A drone's distribution board hangs under the deck, and its battery leads are screwed on from above. Design the terminal that joins them. The board is 2 mm thick with an 8.2 mm plated hole, and its upper face lies 15 mm below the deck's underside. The deck is 3 mm thick. The terminal passes it through a rubber grommet with a 13 mm bore. Two ring lugs, 12 and 11 mm wide and 2 mm thick each, lie stacked 10 mm above the deck under a 1.6 mm lock washer and an M6 by 16 screw. Current is 95 A in hover and 270 A in short bursts. The terminal is soldered to the board before the board goes in. Damp air, vibration. 480 a year.

Current and solder point to brass, which also turns and taps quickly. Tin plating suits both the solder and the lugs.

The stack fixes the length: 15 + 3 + 10 = 28 mm. A 14 mm diameter leaves the lugs a full seat between two spanner flats and stretches the grommet by 1 mm, which closes it against water. Even round the M6 thread, between the flats, 116 mm² of brass is left, so 270 A over the whole length makes only about 1 W.

An 8 mm spigot, 3 mm long, goes through the board and stands 1 mm proud for the solder. The shoulder above it rests on the board, so the push of the hex key doesn't fall on the solder. Its twist would: in a plain round post, 5 N m on the screw shears the solder in the 2 mm board with 5000 / (π/2 × 8² × 2) = 25 MPa, close to the 30 MPa or so at which solder fails. So the post has two flats, 12 mm apart, over its top 6 mm, and a spanner must hold it there whenever the screw is turned. They end 4 mm above the deck, clear of the grommet's lip. The 12 mm lug still seats in full.

The screw reaches 10.4 mm into the post. The thread is 13 mm deep in a 15.5 mm hole, so it can't bottom before the lugs are tight.

CAD program (build123d, mm):

```python
"""Power post. Soldered into the board on the bench; it rises through a grommet in the deck, and takes the lugs of the heavy leads."""

from build123d import *

CORE = {3: 2.5, 4: 3.3, 6: 5.0}
LEAD_IN = 0.5
POST_D = 14
POST_L = 28
POST_SPIGOT = (8, 3)
POST_TAP = 13
POST_DRILL = 15.5
POST_FLATS = (12, 6)  # width across them, and their height; a spanner here keeps the screw's twist off the solder
UP = (Align.CENTER, Align.CENTER, Align.MIN)
DOWN = (Align.CENTER, Align.CENTER, Align.MAX)


def blind_thread(size, thread, drill):
    """What a tapped blind hole takes away, down from z = 0."""
    with BuildPart(mode=Mode.PRIVATE) as hole:
        Cylinder(size / 2, thread, align=DOWN)
        Cylinder(CORE[size] / 2, drill, align=DOWN)
    return hole.part


with BuildPart() as post:
    Cylinder(POST_D / 2, POST_L, align=UP)
    Cylinder(POST_SPIGOT[0] / 2, POST_SPIGOT[1], align=DOWN)
    chamfer([post.edges().filter_by(GeomType.CIRCLE).sort_by(Axis.Z)[k] for k in (0, -1)], LEAD_IN)
    hole = blind_thread(6, POST_TAP, POST_DRILL)
    with Locations((0, 0, POST_L)):
        add(hole, mode=Mode.SUBTRACT)
        with GridLocations(0, POST_FLATS[0] + POST_D, 1, 2):
            Box(POST_D, POST_D, POST_FLATS[1], align=DOWN, mode=Mode.SUBTRACT)

result = post.part
```
